- Swings the live contact of a 50 A breaker and shows in a window whether it is closed.
- Datum: pivot axis, contacts closed; x to the rear, y up, z across. Pivot: 2 mm steel pin; a case boss ends at z -5.6.
- Contact arm: z ±0.8, hole 2.8 mm at (8, 1.3), 21 N down. It turns 8.5° before being carried along; its tail's underside is at (2.6, -0.2).
- The arm's spring, 4.8 mm across, sits at (3.8, 4.5) and must clear the carrier.
- Catch: same layer, bore 2.2 mm at (-9.7, -0.7), hub to z 5, 17 N down. When lifted, it must stop against a 1.6 mm peg at (-12, 1.7).
- Trip lever's stud: 1.7 mm at (0.64, -4.56), sprung anticlockwise against the carrier.
- Window: y -2.1 to -0.1, z 0 to 5; front wall 15 mm ahead.
- Opens 21° clockwise, until a case stop meets its upper edge (x -7.5 to -5.5, y 2.8 when closed).
- Flame-retardant; about 100 °C inside.
- 200,000 a year.

The carrier has to hold two moving neighbours, position a third and carry a flag, so one moulding does it all, in red glass-filled polyamide; the flag needs no paint. It is a 2 mm plate with pegs on one face and lies flat in a two-plate mould.

A hub 3.9 mm across runs down toward the case boss and makes the bore 4.5 mm long. The arm and the catch load the carrier 1 mm beyond the bore's end, so it leans until the 0.2 mm of play is taken up: at most 2.5°, where a bore through the plate alone would allow 5.7°. The arm's peg is 2.6 mm: 21 N at 1 mm from the plate bends it to about 12 MPa. A lug under the arm's tail picks the arm up after 8.5°. The upper edge lies 1.7 mm below the spring's seat, so the spring presses on the arm alone.

A round spur touches the trip stud and, until something trips it, sets the lever's angle to the carrier. The flag stands 14 mm ahead of the pivot; 21° lifts it about 2.6 mm clear of the window.

The model, in build123d:

```python
"""Phase carrier. The brief's datum, the pivot axis, lies here at PIVOT, x -45 and y 41; z is the same."""

import math
from build123d import *

DRAFT = 0.55
PIVOT = Vector(-45, 41)
CATCH_PIN = Vector(-54.7, 40.3)
ARM_PIN = Vector(-37, 42.3)
PIN_D = 2
RUN = 0.2
CATCH_PEG = 2
ARM_PEG = 2.6
BEAR = 0.09  # a loaded eye lies this far off its pin's centre, so that its play costs no overtravel
CATCH_STOP = Vector(-57, 42.7)
COUPLER_R = 4.6
COUPLER_AT = 278
COUPLER_D = 2.2
COUPLER_END = 1.7
RELEASE_Z = (-5.5, -3.3)
CARRIER_Z = (-3, -1)
ARM_Z = (-0.8, 0.8)
LINK_Z = 4.25
CARRIER_HUB = 3.9
OVERTRAVEL = {"Phase": 8.5, "Neutral": 10.5}
CARRIER_TOP = 43.8
ARM_TAIL = Vector(-42.4, 40.8)


def polar(centre, radius, angle):
    return centre + Vector(radius, 0).rotate(Axis.Z, angle)


def turned(point, centre, angle):
    return centre + (point - centre).rotate(Axis.Z, angle)


def line(corners, close=False):
    """Straight lines through the corners; a third number rounds its corner."""
    points = [c if isinstance(c, Vector) else Vector(*c[:2]) for c in corners]
    radii = [c[2] if isinstance(c, tuple) and len(c) > 2 else 0 for c in corners]
    return rounded(points, radii, close)


def rounded(points, radii, close=False):
    stops = []
    for before, here, after, radius in zip([points[-1], *points], points, [*points[1:], points[0]], radii):
        back, on = (before - here).normalized(), (after - here).normalized()
        half = math.radians(back.get_angle(on)) / 2
        reach = radius and radius / math.tan(half)
        crown = radius and here + (back + on).normalized() * (radius / math.sin(half) - radius)
        stops.append((here + back * reach, crown, here + on * reach))
    edges = []
    for (start, crown, end), following in zip(stops, stops[1:] + stops[:close]):
        if crown:
            edges.append(Edge.make_three_point_arc(start, crown, end))
        edges.append(Edge.make_line(end, following[0]))
    return Wire(edges)


def profile(corners):
    face = Face(line(corners, close=True))
    return face if face.normal_at().Z > 0 else -face


def disc(centre, radius):
    return Pos(*centre) * Face(Wire.make_circle(radius))


def eye(pin, d, side):
    """A running hole for a pin that bears on its upper (1) or lower (-1) side."""
    return disc(pin - (0, side * BEAR), (d + RUN) / 2)


def sector(centre, inner, outer, start, end):
    arcs = [[polar(centre, r, a) for a in (start, (start + end) / 2, end)] for r in (outer, inner)]
    return Face(Wire([Edge.make_three_point_arc(*arcs[0]), Edge.make_line(arcs[0][2], arcs[1][2]),
                      Edge.make_three_point_arc(*arcs[1][::-1]), Edge.make_line(arcs[1][0], arcs[0][0])]))


def prism(sketch, low, high, lean=DRAFT, true_at=0):
    """An extrusion that narrows upward by its draft, and has the sketch's size at true_at."""
    solid = Solid.extrude(Pos(0, 0, low) * sketch.face(), (0, 0, high - low))
    sides = [face for face in solid.faces() if abs(face.normal_at().Z) < 0.5]
    return solid.draft(sides, Plane.XY.offset(true_at), lean) if lean else solid


def slab(sketch, low, high):
    return prism(sketch, low, high, 0)


def beside_coupler(distance):
    return polar(PIVOT, COUPLER_R, COUPLER_AT + 2 * math.degrees(math.asin(distance / 2 / COUPLER_R)))


pole = "Phase"

lug = turned(ARM_TAIL, ARM_PIN, OVERTRAVEL[pole])
spur = beside_coupler((COUPLER_END if pole == "Phase" else COUPLER_D) / 2 + 0.9)
with BuildPart() as carrier:
    with BuildSketch(Plane.XY.offset(CARRIER_Z[0])):
        add(profile([(-56, 39.3), (-47.3, 39.3), (-46, 38.4), (-44, 38.4), (-34.5, 39.9, 2), (-34.5, CARRIER_TOP, 1.2),
                     (-54, CARRIER_TOP, 3), (-57, 43.3)]))
        add([disc(CATCH_PIN, 2), disc(CATCH_STOP, 0.8)])
        add([disc(spur, 0.9), profile([spur + (0.9, 0), (-40.3, 39.5), (-42.9, 39.5), spur - (0.6, -0.6)])])
        if pole == "Phase":
            add(sector(PIVOT, 10, 14.7, 177, 191))
    extrude(amount=CARRIER_Z[1] - CARRIER_Z[0])
    add(slab(disc(PIVOT, CARRIER_HUB / 2), RELEASE_Z[0], CARRIER_Z[0]))  # a long hub, so that it leans less on its pin
    add(slab(eye(PIVOT, PIN_D, 1), RELEASE_Z[0], CARRIER_Z[1]), mode=Mode.SUBTRACT)
    with BuildSketch(Plane.XY.offset(CARRIER_Z[1])):
        add([disc(ARM_PIN, ARM_PEG / 2), disc(lug - (0, 0.9), 0.9)])
        add(disc(CATCH_STOP, 0.8))  # keeps the lifted catch short of dead centre
    extrude(amount=ARM_Z[1] + 0.1 - CARRIER_Z[1])
    add(prism(disc(CATCH_PIN, CATCH_PEG / 2), CARRIER_Z[1], LINK_Z))
    if pole == "Phase":  # the position flag
        add(prism(sector(PIVOT, 13.7, 14.6, 177.5, 190.5), CARRIER_Z[1], 5.5, true_at=5.5))

result = carrier.part
```
